A hood over the left drive wheel of a floor robot. It keeps dirt out, completes the wheel arm's pivots and anchors its spring. Sizes in mm from the floor under the robot's centre, x forward, y left.
- Chassis: top at z 22; 2.9 screws come up at (−31, 146.3), (28, 146.3), (54, 73).
- Arm: 8 mm stubs at x 42.9, z 28.8 lie in 3 mm thick saddles, 13.6 wide, starting at y 75.7 and 141. Their upper halves are open.
- Swing: 30 degrees down from rest; both ends need stops. The arm's lever, 8 wide, rises from the pivot to the spring at y 137.5 to 140.5. The eye at its top reaches in to y 126 and back to x 34.3; the hood is lowered over it.
- Wheel: 66 across, y 102 to 119, axle at x −10, z 33.
- Gear case: 20 radius round the axle, y 120 to 140. Motor: 14.2 radius round the pivot, y 79 to 120. Its cable comes up at x 43.8, y 84, and swings with the arm.
- Spring: hooks at z 69.3, y 127; far end near x −38; pulls 8.7 N forward.
- Drop switch: on z 57, holes at (14, 134.1) and (14, 140.6).
- Ceiling: z 73.5.
- 40,000 a year.

The hood does four jobs: cover, bearing cap, stop and spring anchor. Loads are small, so 2 mm ABS is enough, and moulding puts all four in one piece.

The roof is stepped, at z 46 over the motor and z 57 over the gear case, with a round fender between for the tyre. Notches in the side walls fit over the chassis's saddles. They locate the hood and end in half-round seats that close the pivots.

A rib under the roof meets the gear case at z 53 and is the upper stop. The arm's lever passes through a slot whose rear end stops it after 30 degrees.

The spring hooks into a 2 mm thick eye on a U-shaped post. At 12.3 mm above the roof, 8.7 N bends the post with only 107 N mm. A core pin rising from inside forms the eye's underside, so the mould needs no side core. The switch sits on a peg and one screw.

The part in CadQuery (millimetres):

```python
"""Left wheel housing."""

import math
import cadquery as cq

DRAFT = 0.6
SHUT_DRAFT = 3  # where the mould's halves shut on each other
WALL = 2
CORNER_R, RIB_R = WALL / 2, 0.8  # inside corners of walls, and of thinner walls and ribs
LARGE = {"boss": 6.4, "pilot": 2.3, "clear": 3.3}  # for 2.9 thread-forming screws
SMALL = {"boss": 4.8, "pilot": 1.7, "clear": 2.5}  # for 2.2 thread-forming screws
FLOOR_Z = 20
FLOOR_TOP = FLOOR_Z + WALL
DECK_Z = 73.5
AXLE_X = -10
TYRE_D = 66
AXLE_Z = TYRE_D / 2
ARM_Y, ARM_TILT, ARM_DROP = 120, 4.5, 30
STAGES = ((0.5, 12, 48), (0.6, 12, 45), (0.7, 12, 48))  # module, pinion, wheel
SPANS = [m * (a + b) / 2 for m, a, b in STAGES]
ARM = sum(SPANS)
PIVOT_X = AXLE_X + ARM * math.cos(math.radians(ARM_TILT))
PIVOT_Z = AXLE_Z - ARM * math.sin(math.radians(ARM_TILT))
CASE_R = (20, 14.2)
STUB_D = 8
LEVER, LEVER_W, SPRING_Y, SPRING_X, EYE_REACH, EYE_W, EYE_D = 40.5, 8, 127, -38.5, 6.6, 4.4, 2
SPRING_Z = PIVOT_Z + LEVER
WELL_X, WELL_Y, WELL_ROOF = (-47, 60.5), (76, 98, 143.3), 57
LEAD_Y = ARM_Y - 36
DROP_SWITCH, SWITCH_PEG, SWITCH_PILOT = (PIVOT_X - 24.7, 137.3), 1.9, 1.55
SIDES = (1, -1)


def block(x0, x1, y0, y1, z0, z1, draft=None):
    """The rectangle stands at z0 and narrows toward z1; up to 3 mm deep it needs no draft."""
    draft = (DRAFT if abs(z1 - z0) > 3 else 0) if draft is None else draft
    return (
        cq.Workplane("XY", origin=((x0 + x1) / 2, (y0 + y1) / 2, z0))
        .rect(x1 - x0, y1 - y0)
        .extrude(z1 - z0, taper=draft)
    )


def pins(points, d, z0, z1):
    """Round posts or core pins, d across at z0."""
    depth = abs(z1 - z0)
    if depth <= 3:
        return cq.Workplane("XY", origin=(0, 0, z0)).pushPoints(points).circle(d / 2).extrude(z1 - z0)
    tip = d / 2 - depth * math.tan(math.radians(DRAFT))
    cones = [
        cq.Solid.makeCone(d / 2, tip, depth, cq.Vector(x, y, z0), cq.Vector(0, 0, z1 - z0))
        for x, y in points
    ]
    return cq.Workplane(obj=cq.Compound.makeCompound(cones))


WELL_SCREWS = ((-31, 146.3), (28, 146.3), (54, 73))


def switch_holes(at):
    """A microswitch sits on a peg, and is screwed down by its other hole."""
    return [(at[0] - 4.2, at[1] + s * 3.25) for s in SIDES]


def hood(points, z, roof):
    outline = cq.Sketch().polygon([*points, points[0]]).vertices().fillet(1.5)
    return (
        cq.Workplane("XY", origin=(0, 0, z))
        .placeSketch(outline)
        .extrude(roof - z, taper=DRAFT)
        .faces(">Z")
        .edges()
        .fillet(CORNER_R)
    )


def well_body(by, z):
    """The wheel housing's outside, or with by its inside: motor hood, gear hood and fender."""
    (x0, x1), (y0, y1, y2) = WELL_X, WELL_Y
    outer = [
        (x1 - by, y2 - 2.5 - by / 2),
        (x1 - 2.5 - by / 2, y2 - by),
        (x0 + 2.5 + by / 2, y2 - by),
        (x0 + by, y2 - 2.5 - by / 2),
    ]
    motor_hood = hood(
        [(x0 + by, y1 + by), (25.5 + by, y1 + by), (25.5 + by, y0 + by), (x1 - by, y0 + by), *outer],
        z,
        46 - by,
    )
    gear_hood = hood(
        [(x0 + by, ARM_Y - 2.9 + by), (x1 - by, ARM_Y - 2.9 + by), *outer],
        z,
        WELL_ROOF - by,
    )
    arch_r, arch_z = TYRE_D / 2 + 4.3 - by, 44 - by
    half = math.sqrt(arch_r**2 - (arch_z - AXLE_Z) ** 2)
    arch = (
        cq.Workplane("XZ", origin=(0, 90, 0))
        .moveTo(AXLE_X - half, arch_z)
        .threePointArc((AXLE_X, AXLE_Z + arch_r), (AXLE_X + half, arch_z))
        .close()
        .extrude(-40)
    )
    fender = (
        arch.intersect(block(x0 + by, x1, y1 + by, ARM_Y + 2.4 - by, z, DECK_Z))
        .edges("%ELLIPSE")
        .fillet(CORNER_R)
    )
    return motor_hood.union(gear_hood).union(fender)


def eye_window():
    """A core pin that forms the underside of the spring's eye."""
    return block(
        SPRING_X - 4.8, SPRING_X + 2.9,
        SPRING_Y - EYE_W / 2 - 0.8, SPRING_Y + EYE_W / 2 + 0.8,
        WELL_ROOF - WALL, SPRING_Z - 1, SHUT_DRAFT,
    )


def pivot_gap(y):
    """A notch that fits over the chassis's saddle, and ends in the upper half of the pivot bearing."""
    bearing = (
        cq.Workplane("XZ", origin=(PIVOT_X, 72, PIVOT_Z))
        .circle((STUB_D + 0.25) / 2)
        .extrude(-76)
    )
    return (
        block(PIVOT_X - 7.15, PIVOT_X + 7.15, 70, 150, FLOOR_TOP, PIVOT_Z, SHUT_DRAFT)
        .union(bearing)
        .intersect(block(PIVOT_X - 8, PIVOT_X + 8, y, y + 4.5, FLOOR_TOP, PIVOT_Z + 5, SHUT_DRAFT))
    )


lever_end = (WELL_ROOF - PIVOT_Z) * math.tan(math.radians(ARM_DROP)) + LEVER_W / 2 / math.cos(math.radians(ARM_DROP))

housing = (
    well_body(0, FLOOR_TOP)
    .edges(
        cq.selectors.NearestToPointSelector((AXLE_X, ARM_Y + 2, WELL_ROOF))
        + cq.selectors.NearestToPointSelector((PIVOT_X, ARM_Y - 2.6, 46))
    )
    .fillet(RIB_R)
    .union(pins(WELL_SCREWS, 7.2, FLOOR_TOP, 33))
    .cut(well_body(WALL, FLOOR_TOP))
    .cut(pins(WELL_SCREWS, LARGE["pilot"], FLOOR_TOP, 33))
    .cut(pivot_gap(75.3))
    .cut(pivot_gap(139.5))
)

# the rib is the arm's upper stop, the slot's end its lower one
housing = (
    housing
    .union(block(AXLE_X - 1, AXLE_X + 1, ARM_Y + 0.8, 136, WELL_ROOF - WALL, AXLE_Z + CASE_R[0]))
    .cut(block(PIVOT_X - lever_end, PIVOT_X + 4.6, 137, 140.9, WELL_ROOF, WELL_ROOF - WALL - CORNER_R))
    .cut(block(PIVOT_X - EYE_REACH - 3, PIVOT_X + 4.6, SPRING_Y - 3.5, 138, WELL_ROOF, WELL_ROOF - WALL))
    .cut(block(PIVOT_X - 11, PIVOT_X + 5, LEAD_Y - 2.8, LEAD_Y + 2.8, 46, 46 - WALL).edges("|Z").fillet(2))
)

# the spring's eye, on a post of U section
eye = block(
    SPRING_X - 5.5, SPRING_X + 2,
    SPRING_Y - EYE_W / 2, SPRING_Y + EYE_W / 2,
    SPRING_Z - 1, SPRING_Z + 1,
).edges("|Z").fillet(1)
housing = (
    housing
    .union(block(SPRING_X - 6.6, SPRING_X + 5.5, SPRING_Y - 5.9, SPRING_Y + 5.9, WELL_ROOF, SPRING_Z + 1))
    .cut(block(SPRING_X - 4, SPRING_X + 9, SPRING_Y - 4.2, SPRING_Y + 4.2, SPRING_Z + 1, WELL_ROOF))
    .union(eye)
    .cut(pins([(SPRING_X - EYE_D / 2, SPRING_Y)], EYE_D, SPRING_Z - 1, SPRING_Z + 1))
    .cut(eye_window())
)

peg, screw = switch_holes(DROP_SWITCH)
housing = (
    housing
    .union(pins([peg], SWITCH_PEG, WELL_ROOF, WELL_ROOF + 3))
    .union(pins([screw], SMALL["boss"], WELL_ROOF - WALL, WELL_ROOF - 4.5))
    .cut(pins([screw], SWITCH_PILOT, WELL_ROOF, WELL_ROOF - 4.5))
)

result = housing
```
